This part closes the nose of a small camera quadcopter and carries its camera from above. Dimensions in mm from the ground midway between the rotors, nose at −y.

It rests on the hull at z 43.6, screwed at (±19.6, −60), inside a top shell whose slanting nose faces run from (±12.7, −82) to (±28.6, −63) and are 2.4 thick; its other walls are 1.35.

The camera, about 10 g, hangs on three soft balls, 6.4 across, with 3.4 necks made for a 1.2 plate. Their upper seats are at (±9.5, −73), z 48.8, and (0, −55), z 46.6. The camera sways 1.3 each way, and its front shelf, 24.6 wide, y −75.7 to −68.45, reaches z 44.4. Full thrust makes 0.24 N of it.

Above lies a warm video board, 28 × 26, centred at y −62, underside z 51.8, screwed at (12, −51.5) and (−12, −63.3). A 5 wide flex lead rises at (−3.8, −69.4). An antenna, 2.4 across, is glued down along y at x 16, z 47, from y −65.5 to −51.5. We build 60,000 a year.

The camera's shelf stands 0.8 mm above the joint with the hull, so a flat plate would hit it. The deck is therefore a 1.2 mm plate that rises into a hood over the two front balls and a round tower over the rear one. Its thickness suits the balls' necks, which sit in 3.4 mm holes in the roofs.

The hood leaves 1.4 mm beside the shelf, against 1.3 mm of sway. If its inside ended at y −67.3, with rear bevels from (±13.7, −69) to (±12.4, −67.3), it would leave only about 1.1 mm behind the shelf and 0.8 mm at its rear corners, which falls short by 0.2 and 0.5 mm: the shelf would knock against the hood. So the inside reaches back to y −67.1, with its rear bevels running from (±13.7, −67.9) to (±12.9, −67.1), which leaves 1.34 mm behind the shelf and 1.4 mm at its corners. The tower is 8.6 mm inside, which leaves 1.1 mm round the ball. That's enough, because the ball's middle moves only half as far as the camera.

It's injection moulded in PC-ABS, with the underside as the parting face, so hood and tower draw straight out. Four posts carry the video board and two of them take its screws. Two slots, 13 × 2.4 mm, let air up to the board. A slot in the hood's roof passes the flex lead, and two small cradles hold the antenna.

The part in build123d (millimetres):

```python
"""Nose deck."""

import functools
import math
from build123d import *

WALL = 1.2
STOUT = 1.35
DRAFT = 0.6
SKIN_DRAFT = 1.0
PLAY = 0.1
CORNER = WALL / 2
ROOT = WALL / 4
PILOT_DEEP = 5
CLEAR = 2.0
SMALL_BOSS = 3.2
SMALL_PILOT = 1.1
SIDES = (1, -1)
SEAM = 43.6
NOSE, TAIL = -82, 54.8
PLAN = [(12.7, NOSE), (28.6, -63), (28.6, -27.2), (23.2, -18.5), (23.2, 30), (14.2, TAIL)]
LAMP_PAD = 1.05
DECK_TOP, DECK_SPLIT = SEAM + WALL, -56.2
DECK_SCREWS = [(s * 19.6, -60) for s in SIDES]
VIDEO_Y = -62
VIDEO_Z = 51.8
VIDEO_W = 28
VIDEO_L = 26
VIDEO_POSTS = [(12, -51.5), (-12, -63.3), (-12, -51.5), (12, -63.3)]
ANTENNA_X = 16
ANTENNA_Y = -65.5
ANTENNA_Z = 47
ANTENNA_D = 2.4
FLEX_X = -3.8
FLEX_W = 5
BOX_FRONT = -69.8
BOX_TOP = 42.2
FRONT_DAMPER = (9.5, -73)
REAR_DAMPER = (0, -55)
SHELF_TOP = 44.4
DAMPER_H = 4.4
DAMPER_NECK = 1.7
DAMPERS = [(*FRONT_DAMPER, SHELF_TOP), (-FRONT_DAMPER[0], FRONT_DAMPER[1], SHELF_TOP), (*REAR_DAMPER, BOX_TOP)]
HOOD, TOWER_D = [(11.6, -77), (13.7, -74.5), (13.7, -67.9), (12.9, -67.1)], 8.6  # the hood's rear leaves the camera's shelf room to sway


def lean(height, draft=DRAFT):
    return abs(height) * math.tan(math.radians(draft))


def whole(half):
    """The outline that is symmetric about x = 0."""
    return [*half, *((-x, y) for x, y in reversed(half))]


def oblong(x0, x1, y0, y1):
    return [(x0, y0), (x1, y0), (x1, y1), (x0, y1)]


def inset(points, by):
    """An anticlockwise outline with its edges moved inward, all by one size or each by its own."""
    by = by if isinstance(by, list) else [by] * len(points)
    lines = []
    for a, b, d in zip(points, points[1:] + points[:1], by):
        nx, ny = (a[1] - b[1]) / math.dist(a, b), (b[0] - a[0]) / math.dist(a, b)
        lines.append((nx, ny, nx * a[0] + ny * a[1] + d))
    return [((c * e - f * b) / (a * e - b * d), (a * f - c * d) / (a * e - b * d)) for (a, b, c), (d, e, f) in zip(lines[-1:] + lines, lines)]


def tiers(*levels, on=Plane.XY):
    """A solid with flat flanks through outlines given as (height, points)."""
    rings = [[(*p, z) for p in points] for z, points in levels]
    flanks = [[a[k - 1], a[k], b[k], b[k - 1]] for a, b in zip(rings, rings[1:]) for k in range(len(a))]
    return on * Solid(Shell([Face(Wire.make_polygon(ring)) for ring in (rings[0], *flanks, rings[-1])]))


def rib(points, root, tip, draft=DRAFT, on=Plane.XY):
    """A rib or pocket with that outline at its root, drafted toward its tip."""
    return tiers((root, points), (tip, inset(points, lean(tip - root, draft))), on=on)


def posts(places, d, root, tip, draft=DRAFT, on=Plane.XY):
    """Round bosses or wells, d across at the tip and wider at the root."""
    if not draft:
        return bores(places, d, root, tip, on)
    return [on * Solid.make_cone(d / 2 + lean(tip - root, draft), d / 2, abs(tip - root), Plane((*p, root), (1, 0, 0), (0, 0, tip - root))) for p in places]


def bores(places, d, z0, z1, on=Plane.XY):
    return [on * Solid.make_cylinder(d / 2, abs(z1 - z0), Plane((*p, min(z0, z1)))) for p in places]


def pilots(places, d, face, deep):
    """Tapered holes for thread-forming screws, d across at half their depth."""
    return posts(places, d - lean(deep, SKIN_DRAFT), face, face - deep, SKIN_DRAFT)


def corners(solid, inside=True):
    """A solid's sharp inside edges, or its sharp outside ones."""
    met, found = {}, ShapeList()
    for face in solid.faces():
        for edge in face.edges():
            if edge in met:
                middle = edge.position_at(0.5)
                turn = met[edge].normal_at(middle).cross(face.normal_at(middle)).dot(edge.tangent_at(0.5))
                if (turn if inside else -turn) > 0.1:
                    found.append(edge)
            met[edge] = face
    return found


def eased(solid, radius, mouth, axis=Axis.Z):
    """A room or a body with its outside edges rounded, but for those round its mouth, which lies at that place on the axis."""
    edges = corners(solid, inside=False)
    return solid.solid().fillet(radius, edges - edges.filter_by_position(axis, mouth - 0.01, mouth + 0.01))


def shell_plan(wall, pad):
    """The top shell's outline at the seam, moved in by wall, and by pad more at its slanting nose faces."""
    return inset(whole(PLAN), [wall + pad * (k in (0, 2 * len(PLAN) - 2)) for k in range(2 * len(PLAN))])


def damper_rooms(wall):
    """The hood over the two front dampers and the tower over the rear one; with wall, their outsides."""
    front, rear = SHELF_TOP + DAMPER_H, BOX_TOP + DAMPER_H
    rooms = [rib(inset(whole(HOOD), -wall), SEAM, front + wall), *posts([REAR_DAMPER], TOWER_D + 2 * wall, SEAM, rear + wall)]
    return [eased(room, CORNER + wall, SEAM) for room in rooms]


@functools.cache
def make_nose_deck():
    with BuildPart() as deck:
        with BuildSketch(Plane.XY.offset(SEAM)) as plan:
            Polygon(*shell_plan(STOUT + 2 * PLAY, LAMP_PAD), align=None)
            Polygon(*oblong(-40, 40, NOSE, DECK_SPLIT), align=None, mode=Mode.INTERSECT)
            Polygon(*oblong(-VIDEO_W / 2 - ROOT, VIDEO_W / 2 + ROOT, DECK_SPLIT - 1, VIDEO_Y + VIDEO_L / 2), align=None)
            fillet(plan.vertices().filter_by_position(Axis.Y, DECK_SPLIT - 0.01, DECK_SPLIT + 0.01).sort_by(Axis.X)[1:-1], CORNER)
            with Locations((0, -58.5)), GridLocations(16, 0, 2, 1):  # air for the video board
                SlotOverall(13, 2.4, rotation=90, mode=Mode.SUBTRACT)
            with Locations(*DECK_SCREWS):
                Circle(CLEAR / 2, mode=Mode.SUBTRACT)
        extrude(amount=WALL)
        add(damper_rooms(WALL))
        fillet(corners(deck.part), CORNER)
        add(posts(VIDEO_POSTS, SMALL_BOSS, DECK_TOP, VIDEO_Z))
        fillet(corners(deck.part), ROOT)
        add(pilots(VIDEO_POSTS[:2], SMALL_PILOT, VIDEO_Z, PILOT_DEEP), mode=Mode.SUBTRACT)
        for y in (ANTENNA_Y + 5.5, ANTENNA_Y + 8.4):  # cradles of the Wi-Fi antenna
            add(rib(oblong(ANTENNA_X - 2.2, ANTENNA_X + 1.9, y - 0.6, y + 0.6), DECK_TOP, ANTENNA_Z - 0.5))
        add(bores([(ANTENNA_X, ANTENNA_Z)], ANTENNA_D + 0.05, -ANTENNA_Y - 2, -DECK_SPLIT, Plane.XZ), mode=Mode.SUBTRACT)
        add(damper_rooms(0), mode=Mode.SUBTRACT)
        add(bores([at[:2] for at in DAMPERS], 2 * DAMPER_NECK, SEAM, VIDEO_Z), mode=Mode.SUBTRACT)
        with BuildSketch(Plane.XY.offset(SHELF_TOP + DAMPER_H)):  # the camera's flex lead
            with Locations((FLEX_X, BOX_FRONT + 0.4)):
                RectangleRounded(FLEX_W + 0.8, 2.4, 0.5)
        extrude(amount=WALL, mode=Mode.SUBTRACT)
    return deck.part


result = make_nose_deck()
```
